Design the cheek of a timber grapple's welded frame. Two stand 78 mm apart with a hydraulic cylinder between them; we need 400 a year.

Datum: pivot A, x towards pivot B, z up.
- A boss with a 40 mm spigot passes through at A, and a tube with a 40 mm spigot at B (324, −30).
- Roof plate between the cheeks: x 103.5 to 200.5, upper face at z = 106, 8 mm thick.
- Floor plate between them: underside at z = −75 from x = 112 to 242, then sloping up 22° towards A.
- A rolled shield covers the cheeks' rear edges: inner radius 40 about (12, −3), from 143° to 215°.
- The cylinder's rod eye, 45 mm across and wider than the frame, starts at (272, 28) and swings round B.

Each pivot loads the plate with up to 21 kN. At A it acts 27 mm outside the plate's face. Outdoor use, wet and muddy.

The plate joins two heavily loaded pivots and gives three other plates an edge to weld to. A flat laser-cut outline does both. It's in 10 mm S690QL: 6 mm S355 would weld more readily but be too weak at A. It measures about 380 × 181 mm.

Both holes are 40.3 mm, which leaves the spigots 0.3 mm of play for fit-up. Round B the edge follows a 28 mm radius, so 7.85 mm of plate surrounds the hole: 21 kN ÷ (2 × 7.85 × 10 mm²) = 134 MPa, before counting the welded tube.

The top edge at z = 103 and the bottom edge at −78 each sit 3 mm off the face of the plate they meet, which makes a ledge for a fillet weld. Towards B the top edge drops to −2, so the rod eye clears it by 7.5 mm.

The load at A also bends the plate sideways. Its arm runs to the middle of the plate's thickness, which makes 21 kN × (27 + 5) mm = 672 N·m. Behind the boss the plate ends after 5 mm at the shield, which is itself only 5 mm thick, so the section in front, 77 mm high, must take it all. If the pin's stiffness isn't counted on, that makes 672,000 ÷ (77 × 10² ÷ 6 mm³) = 524 MPa, and S690QL yields at 690 MPa. In a 6 mm plate, with an arm of 30 mm, the same sum gives 1,364 MPa, over three times the 355 MPa at which S355 yields. S690QL is quenched and tempered, so it must be welded with a low heat input to keep its strength.

The 4 mm beyond a 6 mm plate goes inwards, because the wide jaw's pins swing past only 3 mm from the outer face. That leaves 70 mm between the cheeks instead of the brief's 78; the cylinder's 66 mm base eye still fits. The designers of the roof, the floor and the tube are asked to make the roof, the floor and the tube's thick middle 8 mm shorter across the frame.

Inside, the boss's spigot stands only 1 mm proud, too little for a fillet weld, so the hole at A has a 4 mm bevel on that side, filled no higher than the spigot's end to keep clear of the base eye. The bevel leaves 1.6 mm of plate at the top edge, where 5 mm would leave 0.6 mm. It also makes the cheeks a pair: all are cut alike, then 200 a year are bevelled on one face and 200 on the other. The weld round that boss is the place to inspect.

The model, in CadQuery, shows one cheek of the pair:

```python
"""Side plate, drawn flat: pivot A is the origin, Y is the brief's z, and the thickness runs along Z."""

import math
import cadquery as cq

A = (0, 0)  # wide jaw and cylinder base in the frame
B = (324, -30)  # narrow jaw in the frame


def polar(radius, angle, centre=(0, 0)):
    return centre[0] + radius * math.cos(math.radians(angle)), centre[1] + radius * math.sin(math.radians(angle))


PLATE = 10  # S690QL
BEVEL = 4  # round A on the inner face, for the boss's weld
FIT_UP = 0.3  # play of a spigot in a cut hole, before welding
SPIGOT_D = 40  # where bosses and tube pass the side plates
NOSE_CENTRE = (12, -3)
NOSE_R = 40
NOSE_FROM = 143
NOSE_TO = 215
PEAK_Z, PEAK_FROM, PEAK_TO = 103, 104, 201
ARM_R = 28  # round B
ARM_FROM, ARM_TO = -76, 90
KEEL_Z, KEEL_FROM, KEEL_TO = -78, 109, 246  # from its end the edge rises to B
KEEL_CORNERS = [(KEEL_FROM, KEEL_Z, 20), (KEEL_TO, KEEL_Z, 20)]  # x, y, corner radius
TOP_CORNERS = [(240, B[1] + ARM_R, 15), (PEAK_TO, PEAK_Z, 0), (PEAK_FROM, PEAK_Z, 0), (92, 53, 25)]

plate = (
    cq.Workplane("XY")
    .moveTo(*polar(NOSE_R, NOSE_FROM, NOSE_CENTRE))
    .threePointArc(polar(NOSE_R, (NOSE_FROM + NOSE_TO) / 2, NOSE_CENTRE), polar(NOSE_R, NOSE_TO, NOSE_CENTRE))
    .polyline([(x, y) for x, y, _ in KEEL_CORNERS], includeCurrent=True)
    .lineTo(*polar(ARM_R, ARM_FROM, B))
    .threePointArc(polar(ARM_R, (ARM_FROM + ARM_TO) / 2, B), polar(ARM_R, ARM_TO, B))
    .polyline([(x, y) for x, y, _ in TOP_CORNERS], includeCurrent=True)
    .close()
    .extrude(PLATE)
)

for x, y, radius in KEEL_CORNERS + TOP_CORNERS:
    if radius:
        plate = plate.edges(cq.selectors.NearestToPointSelector((x, y, PLATE / 2))).fillet(radius)

plate = plate.faces(">Z").workplane(origin=(0, 0, PLATE)).pushPoints([A, B]).hole(SPIGOT_D + FIT_UP)

# This cheek's inner face is on top; the opposite cheek is bevelled on the face at Z = 0
plate = plate.edges(cq.selectors.NearestToPointSelector((*A, PLATE))).chamfer(BEVEL)

result = plate
```
